A patrol robot's frame needs a cross plate at its tail to carry the charging contact. Measured from the floor and the centre line, it stands against the ends of two 4 mm aluminium rails, whose outer faces lie at ±100 mm and whose ends run from 167 to 205 mm high. Flush with them, the rear face of a 20 mm aluminium box bar runs from 147 to 167 mm. The contact's two M4 screws come from behind at ±38 mm, 176 mm high, and no spanner reaches the inner side. A scanner looks out above, so nothing may stand higher than 215 mm. If the dock jams as the robot drives off, it pulls the contact's underside, 143 mm high, rearward with 310 N. The place is wet, and we need 120 a year.

The plate has to join aluminium rails and take a pull square to its face, so I weld it from 4 mm 5052-H32, laser-cut flat with no bends. It is 196 mm wide, which leaves 2 mm of each rail's end bare as a ledge for the weld. It runs from 159 to 205 mm high: the top is level with the rails, well under the scanner's view, and the lower edge overlaps the box bar by 8 mm.

Since no spanner reaches inside, the two holes are 5.4 mm, drilled to size for self-clinching M4 nuts. The 310 N splits over the two screws, each 58 mm from a rail's inner face. That bends the plate with 155 × 58 = 9.0 N m. Across a hole, 40.6 × 4² / 6 = 108 mm³ remain, so the stress is 83 MPa. The pull acts 39 mm below the plate's mid-height, so it also twists the plate, which adds about 30 MPa of shear. Together that is about 60 % of the sheet's minimum yield of 160 MPa.

Beside the rails, welding softens the sheet to a yield of about 65 MPa. If the rails hold its ends stiffly, 155 × 58 × 134 / 192 = 6.3 N m bends it there, which is 51 MPa; with 26 MPa of shear from the twist that makes about 68 MPa, so the rails' welds alone aren't enough. I therefore weld the lower edge to the box bar as well, in a run of 30 mm from each end, so that the bar takes the pull. The runs stop about 32 mm from the holes' rims, which keeps the sheet there hard. Each screw is then 30 mm from a run, and 155 × 30 × 106 / 136 = 3.6 N m bends the plate at the run's end. That is 30 MPa, or about 54 MPa with the twist, against the 65.

The part in CadQuery (millimetres):

```python
"""Tail plate. Carries the docking contact; the rear scanner looks over it.
Drawn lying flat: x runs across from the centre line, y is the height above the floor, and z runs rearward from the rails' ends."""

import cadquery as cq

SIDES = (-1, 1)
CLINCH = {4: (5.4, 7.9), 5: (6.4, 8.7)}  # hole and body of a self-clinching nut
RAIL_Y = 100
PLATE_T = 4
RAIL_Z = 147
TAIL_TOP = 205
DOCK_Z = 164
DOCK_SCREWS = (38, 12)

result = (
    cq.Workplane("XY")
    .center(0, RAIL_Z + 12)
    .box(2 * RAIL_Y - 4, TAIL_TOP - RAIL_Z - 12, PLATE_T, centered=(True, False, False))
    .faces(">Z")
    .workplane(origin=(0, 0, PLATE_T))
    .pushPoints([(s * DOCK_SCREWS[0], DOCK_Z + DOCK_SCREWS[1]) for s in SIDES])
    .hole(CLINCH[4][0])
)
```
